Four joints of a robot arm use the same hollow motor shaft. Heights are along the axis, gear end up, from the face of the gear's fixed ring.

- Two ball bearings, 30 × 37 × 4, at -3 to 1 and -33.5 to -29.5 mm. The front one is stopped from below, the rear one from above.
- Rotor: a ring with a 40 mm bore, from -28.5 to -6.5 mm, bonded, slid on from below.
- Gear cam: centred on 30 mm from 6.5 to 9 mm, seated at 9 mm, with six M2.5 × 8 screws through 3 mm.
- Lip seal for the 30 mm shaft, from 2 to 6 mm.
- Brake disc: bore 26 mm with flats 24 mm apart, between -36 and -39.2 mm, free to float. An encoder ring with a 26 mm bore follows, down to -44 mm.
- Inside runs a 15 mm tube that turns slowly. It needs a lip seal, 15 × 21 × 3, at the top and a ball bearing, 15 × 21 × 4, at the bottom.

Torque reaches 3.2 N·m, speed 2,400 rpm. 600 a year.

Bearings, two seals and a brake all run on this one piece, so it is turned from tempered 42CrMo4 and ground on both journals. Torque is small; the diameters follow from the neighbours.

The shaft runs from 9 to -44 mm. The journals are 30.01 mm for a light press. Steps 1.1 mm high stop the bearings' inner rings without reaching their seals. Between them the rotor seat is 39.96 mm, leaving 0.02 mm a side for adhesive, and a collar above stops the rotor at -6.5 mm.

The tail is 25.96 mm with two flats 24 mm apart. They begin at -35.5 mm, above the brake disc, so the disc can slide without catching.

A 19 mm bore leaves 2 mm round the tube. It opens to 21 mm for the seal and 20.99 mm for the bearing, which still leaves 1.5 mm of wall under the flats. The six M2.5 threads lie on a 25.5 mm circle, in the middle of the ring between seal and journal.

The model, in FreeCAD:

```python
"""Rotor shaft 70."""

import math
import FreeCAD as App
import Part
from FreeCAD import Vector

FIT = 0.02
PRESS = 0.01  # on the diameter, under a bearing ring or round a dowel
LEAD = 0.4  # lead-in chamfer
PITCH = {2.5: 0.45}
BALL_W, TUBE_SEAL_W = 4, 3  # ball bearings; lip seal inside the rotor shaft
SHAFT_TIP = 9
BRAKE_L = 11.5

# A frameless motor with the shaft, brake and encoder that go with it.
stack = 18
ends = 5  # end windings
bore = 40
overhang = 2  # of the rotor, at each end of the stack
wall = 3  # of the housing, before the end windings
nose = 6  # how far the housing reaches toward the gear, round the input seal
seal = (37, 4)  # input seal: outside, width
plate = 4  # the brake plate's thickness
journal_d = 30
hollow = 19
tail = 26
flats = 24
tip_screw = 2.5
tip_screws = 6
tube_bearing_od = 21
tube_seal_od = 21

seal_low = nose - seal[1]
front_bearing = seal_low - 1 - BALL_W
stack_top = -wall - 0.5 - ends
stack_low = stack_top - stack
rotor_top = stack_top + overhang
rotor_low = stack_low - overhang
plate_front = stack_low - ends - 0.5
plate_back = plate_front - plate
rear_bearing = plate_back + 2.5
tail_top = plate_back + 0.5  # inside the plate, so that the brake disc floats
brake_back = plate_back - BRAKE_L
shaft_end = brake_back + 3.5


def polar(r, angle):
    return r * math.cos(math.radians(angle)), r * math.sin(math.radians(angle))


def half_section(*corners):
    """A face through (r, z) or (r, z, chamfer), to revolve about z."""
    corner_points = [Vector(c[0], 0, c[1]) for c in corners]
    points = []
    for k, corner in enumerate(corners):
        at = corner_points[k]
        if len(corner) == 2:
            points.append(at)
            continue
        back = (corner_points[k - 1] - at).normalize()
        on = (corner_points[(k + 1) % len(corners)] - at).normalize()
        points += [at + back * corner[2], at + on * corner[2]]
    return Part.Face(Part.makePolygon(points + points[:1]))


def revolved(face):
    return face.revolve(Vector(0, 0, 0), Vector(0, 0, 1), 360)


def spaced(count, first=0):
    return [first + 360 * k / count for k in range(count)]


def tapped_hole(d, depth):
    """A blind tapped hole, with its mouth at the origin and going down."""
    pitch = PITCH[d]
    drill = round(d - pitch, 2)
    drill_depth = depth + 2 * pitch
    tip_depth = drill_depth + 0.3 * drill
    return revolved(half_section((0, 0.05), (d / 2, 0.05), (d / 2, -depth), (drill / 2, -depth),
                                 (drill / 2, -drill_depth), (0, -tip_depth)))


def make_rotor_shaft():
    """Its bore takes the cable tube's lip seal in front and the tube's bearing behind."""
    journal, seat, steady = (journal_d + PRESS) / 2, bore / 2 - FIT, (tube_bearing_od - PRESS) / 2
    shaft = revolved(half_section(
        (tube_seal_od / 2, SHAFT_TIP, 0.2), (journal, SHAFT_TIP, LEAD), (journal, front_bearing), (journal + 1.1, front_bearing),
        (journal + 1.1, front_bearing - 1), (seat + 1.5, front_bearing - 1), (seat + 1.5, rotor_top), (seat, rotor_top),
        (seat, rotor_low, LEAD), (journal + 1.1, rotor_low), (journal + 1.1, rear_bearing + BALL_W), (journal, rear_bearing + BALL_W),
        (journal, tail_top, LEAD), (tail / 2 - FIT, tail_top), (tail / 2 - FIT, shaft_end, 0.3),
        (steady, shaft_end, 0.3), (steady, shaft_end + BALL_W), (hollow / 2, shaft_end + BALL_W),
        (hollow / 2, SHAFT_TIP - TUBE_SEAL_W), (tube_seal_od / 2, SHAFT_TIP - TUBE_SEAL_W)))

    # two flats drive the brake disc
    for x in (flats / 2, -flats / 2 - 4):
        shaft = shaft.cut(Part.makeBox(4, tail, tail_top - shaft_end, Vector(x, -tail / 2, shaft_end)))

    hole = tapped_hole(tip_screw, 6)
    pcd = (journal_d + tube_seal_od) / 2
    for angle in spaced(tip_screws):
        shaft = shaft.cut(hole.translated(Vector(*polar(pcd / 2, angle), SHAFT_TIP)))
    return shaft


result = make_rotor_shaft()
Part.show(result)
```
